A clamp lever must stop when it has swung out 76°, and go further only when a button is pressed with the lever eased back. This catch does it. It lives in a 3.4 mm wide slot under the lever, centred 14.5 mm in front of the lever's axle, and turns on a 3 mm pin, 3.2 mm over its ridges, 24.5 mm along from the axle. It meets the clamp's flat front face, 7.5 mm in front of the axle, on a band 3.3 to 5 mm below the pin. A 150 N pull at 90 mm must hold it down, not lift it. The button presses 5.5 mm outward of the pin with a 1.8 mm stroke, and the stopping end must then vanish into the lever. A 2.8 mm spring pushes it down, 7.5 mm inward of the pin. The lever's underside is 3.05 mm below the pin, the slot's roof 5 mm above it, and the foot of the released button 4 mm above it.

The pull puts 150 x 90 / 13 = about 1 kN on the nose, which lands about 13 mm to the side of the axle. The contact is 3.1 x 1.75 mm = 5.4 mm², so about 190 MPa: C45, hardened at the nose.

The nose stands 20.8 mm inward of the pin at its front face, and its end is ground at the lever's 76°, so it meets the clamp's face flat and not on a corner. The force passes about 4 mm below the pin, which turns the pawl down, and it cannot be lifted until the lever is eased.

At 3 mm thick it has 0.4 mm of play in the slot. The 3.3 mm hole clears the pin's ridges, so it drops freely. A 2 mm radius hump sits under the button, and a 3.2 mm notch keeps the spring in place. The underside slopes 16°, so that an 18° lift brings the nose inside the lever.

The outline is flat, so it is laser cut; only the hole and nose need machining.

CAD program (CadQuery, mm):

```python
"""Stop pawl. Origin: the pin's axis at the pawl's rear face; x points outward along the lever, y up, z to the front."""

from math import cos, hypot, radians, sin, sqrt, tan
import cadquery as cq

JAW_FRONT = -30
JAW_BACK = -15
JOGGLE = 3
JOGGLE_Z = 56.5
CROWN_FRONT, CROWN_BACK = JAW_FRONT - JOGGLE, JAW_BACK - JOGGLE
LEVER_Z = 67.2
AXLE_Y = (CROWN_FRONT + CROWN_BACK) / 2
NECK_BACK = CROWN_FRONT - AXLE_Y
PAWL_X, PAWL_Y, PAWL_Z, PAWL_T = 24.5, -14.5, -2.7, 3
PAWL_TIP = 18.5
PAWL_SLOPE = 16
PAWL_HUB, PAWL_HOLE, PAWL_BACK, HUMP_R = 3, 3.3, -1.4, 2
BUTTON_ARM = 5.5
PAWL_SPRING_X, PAWL_POCKET, NOTCH_Z = 17, 3.2, -1.3
LOOSE = 76
PAWL_NOSE = PAWL_X - ((PAWL_Y - PAWL_T / 2) * cos(radians(LOOSE)) - NECK_BACK) / sin(radians(LOOSE))
NOSE_FOOT = JOGGLE_Z + JOGGLE - LEVER_Z - PAWL_Z

nose, tail, slope = -PAWL_NOSE, BUTTON_ARM + HUMP_R, radians(PAWL_SLOPE)
lower = [(x, x * tan(slope) - PAWL_HUB / cos(slope)) for x in (-PAWL_TIP, tail)]  # lifted, its nose is inside the lever
hub_end = PAWL_HUB / hypot(nose, PAWL_BACK)  # where the hub meets the back, as a share of the way to the nose

pawl = (
    cq.Workplane("XY")
    .moveTo(*lower[0])
    .lineTo(*lower[1])
    .lineTo(tail, HUMP_R)
    .threePointArc((BUTTON_ARM, 2 * HUMP_R), (BUTTON_ARM - HUMP_R, HUMP_R))
    .lineTo(sqrt(PAWL_HUB**2 - HUMP_R**2), HUMP_R)
    .threePointArc((0, PAWL_HUB), (nose * hub_end, PAWL_BACK * hub_end))
    .lineTo(nose, PAWL_BACK)
    .lineTo(nose, NOSE_FOOT)
    .close()
    .extrude(PAWL_T)
)

spring_pocket = (
    cq.Workplane("XY")
    .center(PAWL_SPRING_X - PAWL_X, NOTCH_Z + PAWL_POCKET / 2)
    .rect(PAWL_POCKET, PAWL_POCKET)
    .extrude(PAWL_T)
)

# the nose face leans by LOOSE
nose_bevel = (
    cq.Workplane("XZ")
    .polyline([
        (nose, PAWL_T),
        (nose + PAWL_T / tan(radians(LOOSE)), 0),
        (nose - 1, 0),
        (nose - 1, PAWL_T),
    ])
    .close()
    .extrude(PAWL_TIP, both=True)
)

axle_hole = cq.Workplane("XY").circle(PAWL_HOLE / 2).extrude(PAWL_T)

result = pawl.cut(spring_pocket).cut(nose_bevel).cut(axle_hole)
```
